- One half of the bent neck that leads balls from a launcher's upright spindle to its tilting head. The neck parts on the plane y = 0; this half is at +y.
- Datum: pan axis, heights from the shelf below; x forward.
- Passage: 44 mm bore, bending forward from z 159 at 62 mm radius through 70 degrees.
- Spindle: 49.8 mm, top at z 171, with a groove 48 mm in diameter from z 164 to 167. A driving dog 10 mm wide and 4 high stands at z 157.
- Head: 8 mm trunnion on the axis x 47.4, z 219.7, cheek at y 24.7. It tilts 10 degrees down to 40 up. Its tail, 22 mm wide, swings above the neck's back.
- Cover: rests at z 242, M4 screw at (5, 21.5), pulling up with 75 N.
- Jolts of 110 N at the trunnion.
- Opened for service; 4,000 a year.

A bent bore can't come off a straight core, so the neck is split along its middle. The split also lets it close round the spindle: a rib in the socket sits in the groove and holds the head on, and a notch takes the driving dog.

Glass-filled nylon, moulded, gives stiffness at a 2.5 mm wall, with ten ribs round the outside. The ear is 4 mm thick. In a jolt the trunnion presses on 8 x 4 mm of it with 110 N, about 3.4 MPa.

Three 2.9 mm screws join the halves. Below z 178 this face stands back 0.5 mm, so the lower screws squeeze the socket onto the spindle. Above that it stands back only 0.1 mm, and a 5 mm spigot lines up the halves, so the trunnions keep their side play.

Two legs carry a 6 mm ledge with a threaded insert for the cover. It starts 12.5 mm from the middle, clear of the tail's 11 mm.

The part in build123d (millimetres):

```python
"""Left neck."""

import math
from functools import cache
from build123d import *

BORE = 44
THIN = 2.5  # small mouldings
RIB_DRAFT = 0.6
SEAM = 0.3  # gap between covers
CLEAR = {2.9: 3.3, 3: 3.4, 4: 4.5, 4.2: 4.6, 5: 5.5}  # clearance hole for each screw
PILOT = {2.9: 2.3, 4.2: 3.3}  # core hole for each tapping screw
BEARING_D = 50
SPINDLE_NOSE = BEARING_D - 0.2
SPINDLE_TOP = 171
SPINDLE_GROOVE, DOG_W, DOG_H = (164, 167, 48), 10, 4  # from, to, diameter: keeps the neck on; driving dogs turn it
NECK_LOW, NECK_START, NECK_R, NECK_BEND, NECK_GAP, SOCKET_R = 157, 159, 62, 70, 7, 28
NECK_RIBS, NECK_RIB_FROM, NECK_RIB_PITCH, NECK_RIB_R, NECK_RIB_SHIFT, FULL_RIBS, LOW_RIB_R = 10, 7, 4.9, 29, 3, 7, 26.4
NECK_LUGS, NECK_LUG_D, NECK_LUG_H = [(-30, 163), (30, 163), (42, 186)], 8, 8
NECK_SLIT, NECK_SLIT_TOP, NECK_DRAW, NECK_SPIGOT = 1, 178, 0.2, (5, 1.5)  # above the slit the screws draw the halves together on a spigot; shut, the ears leave the head 0.4 of play
TILT_X = NECK_R * (1 - math.cos(math.radians(NECK_BEND))) + NECK_GAP * math.sin(math.radians(NECK_BEND))
TILT_Z = NECK_START + NECK_R * math.sin(math.radians(NECK_BEND)) + NECK_GAP * math.cos(math.radians(NECK_BEND))
EAR_IN, EAR_OUT, EAR_R, TRUNNION = 25, 29, 8.5, 8
HOOD_LOW = 203
HOOD_TOP = 260.5
HOOD_SCREW_Y = 21.5
HOOD_SEAT = 242
LEDGE, LEDGE_T, LEG_T = (-0.5, 19, 12.5, 26.5), 6, 3  # rear, front, inner, outer
KNOB_X = 5
X, Y, Z = Vector(1, 0, 0), Vector(0, 1, 0), Vector(0, 0, 1)
CUT = Mode.SUBTRACT


def sin(angle):
    return math.sin(math.radians(angle))


def cos(angle):
    return math.cos(math.radians(angle))


def tan(angle):
    return math.tan(math.radians(angle))


def polar(r, angle):
    return r * cos(angle), r * sin(angle)


def side_plane(y):
    """Sketch plane with x and z of the piece, facing -y."""
    return Plane.XZ.offset(-y)


def rod(base, d, length, way=Z):
    return Solid.make_cylinder(d / 2, length, Plane(base, z_dir=way))


def peg(base, d, length, way=Z, draft=RIB_DRAFT):
    """A drafted boss or core pin, d across at its base."""
    return Solid.make_cone(d / 2, d / 2 - length * tan(draft), length, Plane(base, z_dir=way))


def cored(base, d, length, way=Z):
    """A moulded screw hole, d across at half its depth."""
    return peg(base, d + length * tan(RIB_DRAFT), length, way)


def block(x0, x1, y0, y1, z0, z1):
    return Solid.make_box(abs(x1 - x0), abs(y1 - y0), abs(z1 - z0), Plane((min(x0, x1), min(y0, y1), min(z0, z1))))


def rib(base, length, width, height, way=Z, along=X, draft=RIB_DRAFT):
    """A drafted rib, length by width at its base."""
    plane, loss = Plane(base, x_dir=along, z_dir=way), 2 * height * tan(draft)
    if draft < 0:
        return rib(plane.offset(height).origin, length - loss, width - loss, height, -way, along, -draft)
    return Solid.extrude_taper(Face.make_rect(length, width, plane), plane.z_dir * height, draft)


def turned(profile, axis=Axis.Z):
    """A solid of revolution from (radius, place along the axis) corners."""
    corners = [(r, 0, a) if axis.direction.Z else (a, 0, r) for r, a in profile]
    return Solid.revolve(Face(Wire.make_polygon(corners)), 360, axis)


def drafted(plan, height, draft=RIB_DRAFT):
    """A sketch's face drawn up along its normal (down, if height is negative), narrowing as it goes."""
    face = plan.face()
    face = face if height > 0 else -face
    return Solid.extrude_taper(face, face.normal_at() * abs(height), draft, flip_inner=False)


def lug(at, toward, d, height):
    """A screw lug on the parting face of a half, tied to the wall that lies toward."""
    with BuildSketch(Plane(at, x_dir=toward, z_dir=Y)) as plan:
        with Locations((d / 2, 0)):
            SlotCenterToCenter(d, d)
    return drafted(plan.sketch, height)


def spindle_groove(play=0):
    start, end, d = SPINDLE_GROOVE
    return turned([(d / 2 + play, start + play), (BEARING_D / 2 + 1, start + play), (BEARING_D / 2 + 1, end - play), (d / 2 + play, end - play)])


def on_neck(angle):
    """Plane across the neck, x pointing out of its bend."""
    out = Vector(-cos(angle), 0, sin(angle))
    return Plane(Vector(NECK_R, 0, NECK_START) + out * NECK_R, x_dir=out, z_dir=(sin(angle), 0, cos(angle)))


def neck_pipe(radius, past=0):
    return Solid.revolve(Face(Wire.make_circle(radius, on_neck(-past))), NECK_BEND + 2 * past, Axis((NECK_R, 0, NECK_START), Y))


def at_pivot():
    """On the tilt axis, x along the neck's mouth."""
    return Pos(TILT_X, 0, TILT_Z) * Rot(0, NECK_BEND - 90, 0)


def neck_socket(grow=0):
    return rod((0, 0, NECK_LOW - grow), SPINDLE_NOSE + 2 * grow, SPINDLE_TOP - NECK_LOW + 2 * grow)


def dog_notch():
    return block(-DOG_W / 2 - 0.05, DOG_W / 2 + 0.05, 0, BEARING_D, NECK_LOW, NECK_LOW + DOG_H + SEAM)


def tail_room():
    """The head's tail swings down between the ledges, onto the neck's back."""
    with BuildSketch(side_plane(0)) as room:
        with Locations((NECK_R, NECK_START)):
            add(Face(Wire.make_polygon([(0, 0), *(polar(2 * NECK_R, 180 - angle) for angle in (NECK_RIB_FROM + (FULL_RIBS - 1.5) * NECK_RIB_PITCH, NECK_BEND - 2))])))
            Circle(NECK_R + BORE / 2 + THIN + 0.1, mode=CUT)
    return drafted(room.sketch, -LEDGE[2])


@cache
def neck_moulding(hole):
    """The left half."""
    rear, front, inner, outer = LEDGE
    with BuildPart() as neck:
        add([neck_pipe(BORE / 2 + THIN), rod((0, 0, NECK_LOW), 2 * SOCKET_R, SPINDLE_TOP + THIN - NECK_LOW)])
        for k in range(NECK_RIBS):
            radius, shift = (NECK_RIB_R, NECK_RIB_SHIFT) if k < FULL_RIBS else (LOW_RIB_R, 0)
            add(on_neck(NECK_RIB_FROM + k * NECK_RIB_PITCH) * Pos(shift, 0) * turned([(18, -1.4), (radius, -0.7), (radius, 0.7), (18, 1.4)]))
        with BuildSketch(Plane(at_pivot() * Location(side_plane(EAR_OUT)))):
            with Locations((-NECK_GAP - 4, 0)):
                Rectangle(NECK_GAP + 4, 2 * EAR_R, align=(Align.MIN, Align.CENTER))
            Circle(EAR_R)
            Circle(TRUNNION / 2 + 0.1, mode=CUT)
        extrude(amount=EAR_OUT - EAR_IN)
        add(at_pivot() * block(-NECK_GAP - 4, -NECK_GAP, BORE / 2 - 2, EAR_IN, -EAR_R, EAR_R))
        for x, low in ((rear + LEG_T / 2, HOOD_LOW - 2), (front - LEG_T / 2, HOOD_LOW + 8)):  # two legs carry the cover's ledge
            add(rib((x, 0, (low + HOOD_SEAT - 1) / 2), LEG_T + 0.5, HOOD_SEAT - 1 - low, outer - 0.5, Y))
        add(tail_room(), mode=CUT)
        add(rib(((rear + front) / 2, inner, HOOD_SEAT - LEDGE_T / 2), front - rear + 1, LEDGE_T, outer - inner, Y))
        add([lug((x, 0, z), Vector(-x, 0, 0), NECK_LUG_D, NECK_LUG_H) for x, z in NECK_LUGS[:2]])
        x, z = NECK_LUGS[2]
        add(lug((x, 0, z), Vector(x - NECK_R, 0, z - NECK_START), NECK_LUG_D, NECK_LUG_H))
        add([neck_pipe(BORE / 2, past=1), neck_socket(), dog_notch()], mode=CUT)
        add(spindle_groove(0.1))
        add(block(-100, 100, -50, NECK_DRAW / 2, NECK_LOW, HOOD_TOP), mode=CUT)
        add(block(-100, 100, 0, NECK_SLIT / 2, NECK_LOW, NECK_SLIT_TOP), mode=CUT)  # lets the lower screws draw the socket shut
        if hole == PILOT[2.9]:
            add(peg((x, NECK_DRAW / 2, z), *NECK_SPIGOT, -Y, 3))
            add(rod((x, 0, z), CLEAR[2.9] - 0.3, NECK_SPIGOT[1], -Y), mode=CUT)
        else:
            add(rod((x, 0, z), NECK_SPIGOT[0] + 0.1, NECK_SPIGOT[1] + SEAM, Y), mode=CUT)
        add([cored((x, 0, z), hole, NECK_LUG_H, Y) for x, z in NECK_LUGS], mode=CUT)
    return neck.part


hole = PILOT[2.9]

with BuildPart() as neck:
    add(neck_moulding(hole))
    add(rod((KNOB_X, HOOD_SCREW_Y, HOOD_SEAT), 5, LEDGE_T, -Z), mode=CUT)  # M4 insert

result = neck.part
```
